We need 500 a year of the lower centre body of a crop-spraying quadcopter, a tray that joins arms, landing gear and electronics. From the crossing of the arm axes (z up, nose to −y) it carries four 38 mm arm tubes on the diagonals, in clamps seated at z = −22 with M4 bolts at radius 124, 24 either side, plus one at radius 72, and on feet at z = −23, radii 199 and 221; 20 mm legs at (±150, ±147) and 16 mm hangers at (±150, ±125), topping out at z = −33, each leg cross-bolted together with its hanger at z = −48; a board screwed at (±23, ±54), with a power inlet, modules and, at (−62, 182), an 18 mm grommet for leads aft; and a canopy, 286 × 419, screwed at z = −6. Each arm lifts 150 N at radius 690, each leg takes 190 N upward 120 mm to its side, each hanger end pulls down with 110 N, and water that enters must drain.

Arm lift and landing shocks meet in this piece, yet it must also be a light tray with dozens of fixings. One injection moulding in PP-GF30 gives all of that without further joints.

The wall is 2.2 mm. Under each arm, three towers take the bolts. They are 16.4 mm across at the top and cored to 12 mm from below, which leaves a 2.2 mm wall and a pad at least 4 mm thick for a threaded insert. Ribs tie the towers to each other and to the rim.

A leg brings 190 N × 0.12 m = 23 N m into a socket 35 mm deep, or about 1 kN near each end. The sockets therefore have walls of about 3 mm and hang from horns with a 3 mm deck, and 3 mm webs run from them under the belly. They are cored with draft, then drilled to 20.3 and 16.3 mm.

Glass-filled plastic cracks at sharp inside corners, so roots have 1.1 mm radii, or 0.8 on the horns. The upper ends of the tower cores, where the bolts pull, have 0.5 mm radii, which clear the inserts' 11 mm flanges. The lower corners of the arm notches have 0.8 mm, as there is only 1 mm between them and the horns' decks. The rubber grommets that fill the notches need the same 0.8 mm on their lower corners, which is asked of their designer. A 9 mm hole drains the middle of the floor. The ribs round it are 6 mm high or more, and the outer cells cannot drain past them. Gaps would cut the ribs that tie the towers, so each of the 28 closed cells round the middle has a 6 mm hole of its own through the floor, which a plain pin in the mould makes.

The model, in CadQuery:

```python
"""Lower body. z runs up from the ground; the arm axes cross at z = 476."""

import math
import cadquery as cq

X, Y, Z = cq.Vector(1, 0, 0), cq.Vector(0, 1, 0), cq.Vector(0, 0, 1)
CORNERS = [(1, 1), (-1, 1), (-1, -1), (1, -1)]
ARM_ANGLES = (45, 135, 225, 315)
ARM_Z = 476
TUBE_D = 38
BELLY_Z = 432
TAIL_Y, NOSE_Y = 208, -211
CANOPY_PLAN = [(80, TAIL_Y, 20), (86, 154, 30), (143, 97, 14), (143, -97, 14), (90, -150, 34), (70, NOSE_Y, 46)]
TAIL_SCREW_X, CANOPY_SCREW_Z = 16, 470
NOSE_SCREW = 18  # along the nose's side
NOTCH = 23
GROMMET_R = 169.3
BODY_WALL, RIB = 2.2, 1.6
CORNER_R, HORN_CORNER_R = BODY_WALL / 2, 0.8  # glass-filled plastic cracks at a sharp inside corner; on the horns a larger radius would leave a lump between the sockets
FLOOR_Z = BELLY_Z + BODY_WALL
BODY_INSET = 3.5
STUB_START, SADDLE_R, CLAMP_R = 60, 72, 124
CLAMP_H = 22
CLAMP_BOLT = 24
SEAT_Z = ARM_Z - CLAMP_H
TOWER_D, TOWER_CORE, TOWER_TOP = 16.4, 12, 4
CORE_R = 0.5  # at the cores' upper ends; it clears the inserts' 11 mm flanges
LIMITER_D = 8
CROSS_HOLE = 6.1
SOCKET_PLAY = 0.3
SOCKET_LEAD_IN = 1
CLAMP_BOLTS = [(CLAMP_R, -CLAMP_BOLT), (CLAMP_R, CLAMP_BOLT)]
ROOT_BOLTS = [(SADDLE_R, 0), *CLAMP_BOLTS]
BOLT_BOTTOM = SEAT_Z - TOWER_TOP
HORN_Z, HORN_DECK = ARM_Z - NOTCH, 3
HORN_PLAN = [(164.5, -22, 0), (176, -22, 4), (186, -32, 8), (203, -32, 8), (226, -9, 10), (225, 12, 10), (176, 22, 0), (164.5, 22, 0)]
BAND_R = (199, 221)
SOCKET_Z, SOCKET_WALL, SOCKET_BOLT_Z, LEG_SLEEVE_L = 408, 3.2, 428, 47
SOCKET_TOP = HORN_Z - HORN_DECK
LEG_TOP = SOCKET_TOP - 7
WEBS, WEB_T, WEB_Z = [((131.5, 23), (207, 8)), ((86, 0), (203, 0)), ((131.5, -22), (190, -16))], 3, 414
BOARD_Z = 444
BOARD_HOLES = [(23 * i, 54 * j) for i, j in CORNERS]
INLET_Y, INLET_W, INLET_L, INLET_SCREW = 183, 40, 22, 25
GROMMET_AT = (-62, 182)
GROMMET_HOLE = 18
DRAIN_D, CELL_DRAIN_D = 9, 6
# One drain for each closed cell of the floor, clear of the ribs and of the webs below: first those in the four corners, then those on the middle lines
CELL_DRAINS = [(x * i, y * j) for x, y in ((80, 40), (120, 50), (68, 80), (95, 110), (110, 95)) for i, j in CORNERS]
CELL_DRAINS += [(x * i, y * i) for x, y in ((77, 0), (120, 0), (0, 77), (0, 118)) for i in (1, -1)]
MODULE_X = 46
MODULE_Y = 149
FUSE_AT = (8, 133)
BOSS_Z = FLOOR_Z + 9
MODULE_LUG = 26
FUSE_LUG = 16
UNIT_SCREWS = [(MODULE_X * i, MODULE_Y + MODULE_LUG * j) for i, j in CORNERS] + [(FUSE_AT[0] + FUSE_LUG * i, FUSE_AT[1]) for i in (1, -1)]
LEG_D = 20
LEG_X = 150
LEG_Y = 147
HANGER_D = 16
HANGER_Y = 125


def slope(angle):
    return math.tan(math.radians(angle))


def polar(r, angle):
    return cq.Vector(r * math.cos(math.radians(angle)), r * math.sin(math.radians(angle)), 0)


def polygon_face(points):
    return cq.Face.makeFromWires(cq.Wire.makePolygon(points, close=True))


def outline(corners, plane=None):
    """A face through corners (x, y) or (x, y, radius)."""
    face = polygon_face([cq.Vector(c[0], c[1], 0) for c in corners])
    for x, y, *radius in corners:
        if radius and radius[0]:
            corner = min(face.Vertices(), key=lambda v: math.hypot(v.X - x, v.Y - y))
            face = face.fillet2D(radius[0], [corner])
    return face.moved(cq.Location(plane)) if plane else face


def both_sides(corners):
    return corners + [(-x, *rest) for x, *rest in corners[::-1]]


def drafted(face, z0, z1, angle):
    """A prism on the face, from z0 to z1, that narrows on its way."""
    return cq.Solid.extrudeLinear(face.translate(Z * z0), Z * (z1 - z0), angle)


def post(x, y, z0, z1, d, angle=1):
    """A round post that narrows from z0 to the diameter d at z1."""
    h = abs(z1 - z0)
    return cq.Solid.makeCone(d / 2 + h * slope(angle), d / 2, h, cq.Vector(x, y, z0), cq.Vector(0, 0, z1 - z0))


def rib(a, b, z0, z1, t=RIB):
    """A drafted rib from a to b, t thick at its root on z0."""
    a, b = cq.Vector(*a), cq.Vector(*b)
    side = (b - a).normalized().cross(Z) * (t / 2)
    return drafted(polygon_face([a + side, b + side, b - side, a - side]), z0, z1, 0.6)


def inside_corners(part, step=0.02):
    """The sharp edges at which two faces meet in a hollow."""
    sides = {}
    for face in part.Faces():
        for edge in face.Edges():
            sides.setdefault(edge.hashCode(), []).append((edge, face))
    corners = []
    for (edge, face), *others in sides.values():
        if not others:
            continue
        middle = edge.positionAt(0.5)
        normal, other = face.normalAt(middle), others[0][1].normalAt(middle)
        if normal.cross(other).Length > 0.2:
            # In a hollow, each face runs the way the other one looks
            way = (other - normal * normal.dot(other)).normalized()
            probe = cq.Vertex.makeVertex(*(middle + way * step).toTuple())
            if face.distance(probe) < step / 2:
                corners.append(edge)
    return corners


def rib_roots(part, *floors):
    """The inside corners that rise, or lie on one of the floors: all but the small steps on top of the ribs."""
    ends = [(edge, edge.startPoint().z, edge.endPoint().z) for edge in inside_corners(part)]
    return [edge for edge, a, b in ends if abs(a - b) > 4 or any(abs(a - z) + abs(b - z) < 0.01 for z in floors)]


def pin(at, along, d, length):
    return cq.Solid.makeCylinder(d / 2, length, cq.Vector(*at), along)


def hole(at, along, d, depth, countersink=None):
    """What the drill and the countersink take away."""
    r = d / 2
    side = [(r, -0.5)]
    if countersink:
        side = [(countersink / 2, -0.5), (countersink / 2, 0), (r, countersink / 2 - r)]
    drill = (
        cq.Workplane("XZ")
        .polyline([(0, -0.5), *side, (r, depth), (0, depth + 0.6 * r)])
        .close()
        .revolve(360, (0, 0, 0), (0, 1, 0))
    )
    return drill.val().moved(cq.Location(cq.Plane(origin=at, normal=along)))


def group(shapes):
    return cq.Workplane().newObject(shapes)


def turned(shape, angle):
    return shape.rotate(cq.Vector(0, 0, 0), Z, angle)


def round_the_arms(shapes):
    return [turned(s, a) for a in ARM_ANGLES for s in shapes]


def four_ways(shapes):
    """The shapes of one corner, mirrored to all four."""
    pair = shapes + [s.mirror("YZ") for s in shapes]
    return pair + [s.mirror("XZ") for s in pair]


def canopy_plan(inset):
    face = outline(both_sides(CANOPY_PLAN)[::-1])
    return cq.Face.makeFromWires(face.outerWire().offset2D(-inset, "arc")[0])


NOSE_CORNER = cq.Vector(*CANOPY_PLAN[-2][:2], CANOPY_SCREW_Z)
NOSE_SIDE = (cq.Vector(*CANOPY_PLAN[-1][:2], CANOPY_SCREW_Z) - NOSE_CORNER).normalized()
CANOPY_SCREWS = [
    (cq.Vector(side * p.x, p.y, p.z), cq.Vector(side * way.x, way.y, 0))
    for p, way in ((cq.Vector(TAIL_SCREW_X, TAIL_Y, CANOPY_SCREW_Z), Y * -1), (NOSE_CORNER + NOSE_SIDE * NOSE_SCREW, NOSE_SIDE.cross(Z))) for side in (1, -1)
]


def body_notches(reach=12):
    section = outline(
        [(-NOTCH, HORN_Z, HORN_CORNER_R), (NOTCH, HORN_Z, HORN_CORNER_R), (NOTCH + 1.5, ARM_Z + 2), (-NOTCH - 1.5, ARM_Z + 2)],
        cq.Plane.named("YZ", (GROMMET_R - 9, 0, 0)),
    )
    return round_the_arms([cq.Solid.extrudeLinear(section, X * reach)])


def tube_beds():
    return round_the_arms([pin((STUB_START - 5, 0, ARM_Z), X, TUBE_D, 170)])


def tower_cores():
    cores = round_the_arms([post(x, y, BELLY_Z - 1, BOLT_BOTTOM, TOWER_CORE) for x, y in ROOT_BOLTS])
    return [cq.Workplane(obj=core).faces(">Z").edges().fillet(CORE_R).val() for core in cores]


def horn_deck():
    """Between the arm's two feet it carries a saddle for the tube."""
    middle = sum(BAND_R) / 2
    plan = outline(HORN_PLAN, cq.Plane.named("XY", (0, 0, SOCKET_TOP)))
    deck = cq.Workplane(obj=cq.Solid.extrudeLinear(plan, Z * HORN_DECK))
    deck = deck.union(group([rib((middle, -12), (middle, 12), HORN_Z - 1, HORN_Z + 7, 2.5)]))
    return deck.newObject(inside_corners(deck.val())).fillet(HORN_CORNER_R).solids().val()


def horn_webs():
    """Deep at the sockets, they run out under the belly."""
    webs = []
    for a, b in WEBS:
        side = outline(
            [(a[0] - 2, BELLY_Z - 1), (GROMMET_R, WEB_Z), (b[0] + 2, WEB_Z), (b[0] + 2, HORN_Z), (a[0] - 2, HORN_Z)],
            cq.Plane.named("XZ", (0, 40, 0)),
        )
        webs.append(rib(a, b, SOCKET_TOP + 1, SOCKET_Z, WEB_T).intersect(cq.Solid.extrudeLinear(side, Y * -80)).Solids()[0])
    return webs


SOCKETS = [(LEG_Y, LEG_D), (HANGER_Y, HANGER_D)]
SOCKET_LEAN = (SOCKET_BOLT_Z - SOCKET_Z) * slope(0.6)
BOLT_HEAD_Y = LEG_Y + LEG_D / 2 + SOCKET_WALL + SOCKET_LEAN + 0.05
RIM_IN = BODY_INSET + (ARM_Z - CANOPY_SCREW_Z) * slope(1)
LOWER_BODY_HOLES = [
    *[hole(p + way * RIM_IN, way, 4, 6) for p, way in CANOPY_SCREWS],
    *[hole((LEG_X * i, BOLT_HEAD_Y * j, SOCKET_BOLT_Z), Y * -j, CROSS_HOLE, LEG_SLEEVE_L + 1) for i, j in CORNERS],
    *[hole((LEG_X * i, y * j, SOCKET_Z), Z, d + SOCKET_PLAY, LEG_TOP - SOCKET_Z, countersink=d + SOCKET_PLAY + 2 * SOCKET_LEAD_IN) for y, d in SOCKETS for i, j in CORNERS],
    hole((0, 0, SOCKET_Z), Z, DRAIN_D, FLOOR_Z - SOCKET_Z + 1),
]
BODY_BOSSES = [(x, y, BOARD_Z) for x, y in BOARD_HOLES] + [(x, y, BOSS_Z) for x, y in (*UNIT_SCREWS, (-INLET_SCREW, INLET_Y), (INLET_SCREW, INLET_Y))]


def body_room():
    """The hollow of the lower body, round its towers, ribs and bosses."""
    side = CANOPY_PLAN[2][0] - BODY_INSET - 1.8
    root = FLOOR_Z - 0.5
    low, high = FLOOR_Z + 6, SEAT_Z - 2
    near, far = polar(SADDLE_R, 45).x, polar(CLAMP_R, 45) + polar(CLAMP_BOLT, -45)
    room = cq.Workplane(obj=drafted(canopy_plan(BODY_INSET + BODY_WALL), ARM_Z, FLOOR_Z, 1))
    room = room.faces("<Z").edges().fillet(1.5)
    # Under each arm: bolt towers, saddles and ribs
    room = room.cut(group(round_the_arms([
        post(SADDLE_R, 0, root, SEAT_Z + 6, TOWER_D),
        *[post(CLAMP_R, y, root, SEAT_Z, TOWER_D) for y in (-CLAMP_BOLT, CLAMP_BOLT)],
        rib((SADDLE_R, -18), (SADDLE_R, 18), root, ARM_Z - 9, 2),
        rib((CLAMP_R, -CLAMP_BOLT), (CLAMP_R, CLAMP_BOLT), root, SEAT_Z, 2),
        *[rib((SADDLE_R, y / 4), (CLAMP_R, y), root, high, 2) for y in (-CLAMP_BOLT, CLAMP_BOLT)],
        *[rib((CLAMP_R, y), (GROMMET_R - 4.8, y * 0.75), root, high, t) for y, t in ((-CLAMP_BOLT, 4.6), (0, 2.4), (CLAMP_BOLT, 3))],
    ])))
    # Ribs from arm to arm, and out to the sides
    ties = [rib((near, -near), (near, near), root, low), rib((far.x, -far.y), (far.x, far.y), root, high, 2)]
    room = room.cut(group([turned(tie, turn) for turn in (0, 90, 180, 270) for tie in ties]))
    room = room.cut(group([rib((way * near, y), (way * side, y), root, low) for way in (1, -1) for y in (-22, 22)]))
    # Bosses for the board, the inlet, the modules and the canopy's screws
    room = room.cut(group([post(x, y, root, z, 6.5) for x, y, z in BODY_BOSSES]))
    room = room.cut(group([
        rib(*[(p + way * (BODY_INSET + deep)).toTuple()[:2] for deep in (1.3, 4.7)], root, ARM_Z - 1, 12) for p, way in CANOPY_SCREWS
    ]))
    return room.solids()


horn = [horn_deck(), *horn_webs()]
body = cq.Workplane(obj=drafted(canopy_plan(BODY_INSET), ARM_Z, BELLY_Z, 1))
body = body.faces("<Z").edges().fillet(4)
# Horns with the sockets for legs and hangers
body = body.union(group(four_ways(
    [turned(s, 45) for s in horn] + [post(LEG_X, y, SOCKET_TOP + 1, SOCKET_Z, d + 2 * SOCKET_WALL, 0.6) for y, d in SOCKETS]
)))
body = body.cut(group(four_ways([post(LEG_X, y, SOCKET_Z, SOCKET_TOP, d - 0.8, 0.5) for y, d in SOCKETS])))
body = body.newObject(rib_roots(body.val(), BELLY_Z, SOCKET_TOP)).fillet(HORN_CORNER_R)
body = body.cut(body_room()).cut(group(body_notches())).cut(group(tube_beds()))
body = body.newObject(rib_roots(body.val(), FLOOR_Z)).fillet(CORNER_R)
body = body.cut(group([post(x, y, z, FLOOR_Z, 2.2, 0.5) for x, y, z in BODY_BOSSES]))
body = body.cut(group(tower_cores()))
body = body.cut(group(round_the_arms([pin((x, y, BOLT_BOTTOM), Z, LIMITER_D, TOWER_TOP + 7) for x, y in ROOT_BOLTS])))

inlet = (
    cq.Workplane("XY", origin=(0, INLET_Y, BELLY_Z))
    .box(INLET_W + 0.4, INLET_L + 0.4, BODY_WALL, centered=(True, True, False))
    .edges("|Z")
    .fillet(2)
)
floor_holes = (
    cq.Workplane("XY", origin=(0, 0, BELLY_Z))
    .pushPoints([GROMMET_AT])
    .circle(GROMMET_HOLE / 2)
    .pushPoints(CELL_DRAINS)
    .circle(CELL_DRAIN_D / 2)
    .extrude(BODY_WALL)
)
body = body.cut(inlet).cut(floor_holes)
body = body.cut(group(LOWER_BODY_HOLES))

result = body
```
